We need the upright of a wheeled stand that carries a robot arm. Take the top face of the stand's steel cross beam as datum: it is flat, 200 mm wide, and has a 20 mm vent hole on the upright's axis. The underside of the arm's mounting plate lies 1,073 mm above it. That plate is a steel ring, 190 mm outside and 124 mm inside, with M8 threads and 8 mm pin holes right through on a 170 mm circle. Stay inside 160 mm diameter, so that these remain clear.

The arm and its load weigh 44 kg. They bend the upright with 270 Nm in any direction while working, and with up to 770 Nm in an emergency stop. At 270 Nm, tilt of the top may move the tool, 1.3 m away, by no more than 0.5 mm. Indoor use; 1,000 a year.

Stiffness decides, not strength. The moment can come from any side, so a round tube suits: it is equally stiff all round.

I take 152.4 × 6.35 mm tube in S235, which welds readily to beam and ring. Its second moment of area is 7.78 million mm⁴. At 270 Nm the top tilts by 270,000 × 1,073 / (210,000 × 7.78 million) = 0.18 mrad, or 0.23 mm at the tool. A 101.6 × 5 mm tube would give 1.0 mm, twice what is allowed. Stress at 770 Nm is only 7.5 MPa.

The outside leaves 4.8 mm to the edges of the M8 and pin holes, where the weld runs. The 139.7 mm bore is wider than the ring's, so the whole wall stands on solid plate.

Both ends are sawn square at 1,073 mm. There are no holes or steps, so a saw cut is all the shaping it needs.

The part in FreeCAD (millimetres):

```python
"""Column."""

import FreeCAD as App
import Part
from FreeCAD import Vector

BEAM_TOP = 149
COLUMN_D, COLUMN_TOP, TOP_PLATE = 152.4, 1236, 14
COLUMN_WALL = 6.35
COLUMN_LENGTH = COLUMN_TOP - TOP_PLATE - BEAM_TOP


def drum(r, z0, z1):
    return Part.makeCylinder(r, z1 - z0, Vector(0, 0, z0))


inner_r = COLUMN_D / 2 - COLUMN_WALL
outer_r = COLUMN_D / 2
height = COLUMN_LENGTH

ring = drum(outer_r, 0, height).cut(drum(inner_r, 0, height))

result = ring
Part.show(result)
```
